A toy quadcopter's folding arm is made of two halves that must be clamped together at the pivot, and the arm also needs an upper bearing there. Heights count from the joint of the halves: the upper half's top face is at 4.75 mm, with a 3.2 mm hole that has a flat 1.3 mm from its axis; the lower half has a 3 mm socket 0.85 mm deep, and a 1.4 x 5 mm tapping screw comes up from a seat at -1.8 mm. The body's ring, with an 8.4 mm bore, runs from 4.9 to 6.2 mm. A knock on the open arm loads the bearing with up to 20 N across; the arm turns 100° by hand, dry. With four to an aircraft, 800,000 are used a year.

One piece can do both jobs: its head is the bearing and its post takes the screw. Moulded in ABS it needs no machining, and the load is small: 20 N on 8.2 mm by about 0.85 mm of contact is 2.9 MPa.

The 8.2 mm head has 0.2 mm of play in the ring and ends 0.25 mm below its top. The post stops 0.05 mm short of the socket's floor, so the screw draws the head down on the upper half and clamps both halves. A flat keeps the pin from turning with the screw.

The 1.1 mm pilot is 5.2 mm deep. The screw enters it by 4 mm and cannot reach the bottom.

The part in FreeCAD (millimetres):

```python
"""Pivot pin. Its head is the arm's upper journal; the screw draws it down on the upper arm. The joint of the arm's halves lies at z = 15.5 (SEAM)."""

import math
import FreeCAD as App
import Part
from FreeCAD import Vector

PLAY = 0.05  # a side, between pieces that stand still
LEAD_IN = 0.15  # of a screw's pilot
SEAM = 15.5
HUB_H = 4.75
JOURNAL_R, JOURNAL_H = 4.1, 5.95
PIN_R, PIN_FLAT, PIN_SINK, PIN_PILOT = 1.5, 1.2, 0.8, 5.2
BIG_PILOT_R = 0.55


def edges_at(part, z):
    """The edges that lie at one height."""
    return [e for e in part.Edges if all(abs(h - z) < 1e-4 for h in (e.BoundBox.ZMin, e.BoundBox.ZMax, e.CenterOfMass.z))]


def lead_in(pilot_r):
    """The countersink of a pilot hole whose mouth is at the origin, facing down."""
    return Part.makeCone(pilot_r + LEAD_IN, pilot_r, 2 * LEAD_IN)


def section(z, inset):
    """The pin's outline at one height, drawn in by inset."""
    r, x = PIN_R + PLAY - inset, PIN_FLAT + PLAY - inset
    y = math.sqrt(r**2 - x**2)
    a, b = Vector(x, y, z), Vector(x, -y, z)
    arc = Part.Arc(a, Vector(-r, 0, z), b).toShape()
    flat = Part.LineSegment(b, a).toShape()  # the flat keeps it from turning with the screw
    return Part.Wire([arc, flat])


foot, head_z = SEAM - PIN_SINK, SEAM + HUB_H
taper = math.tan(math.radians(0.7))
chamfer = 0.15
pin = Part.makeLoft([
    section(head_z, 0),
    section(foot + chamfer, (head_z - foot - chamfer) * taper),
    section(foot, (head_z - foot) * taper + chamfer),
], True, True)

journal = Part.makeCylinder(JOURNAL_R, JOURNAL_H - HUB_H, Vector(0, 0, head_z))
journal = journal.makeChamfer(0.2, edges_at(journal, SEAM + JOURNAL_H))
pin = pin.fuse(journal).removeSplitter()

pilot = Part.makeCylinder(BIG_PILOT_R, PIN_PILOT, Vector(0, 0, foot))
pin = pin.cut(pilot).cut(lead_in(BIG_PILOT_R).translated(Vector(0, 0, foot)))

result = pin
Part.show(result)
```
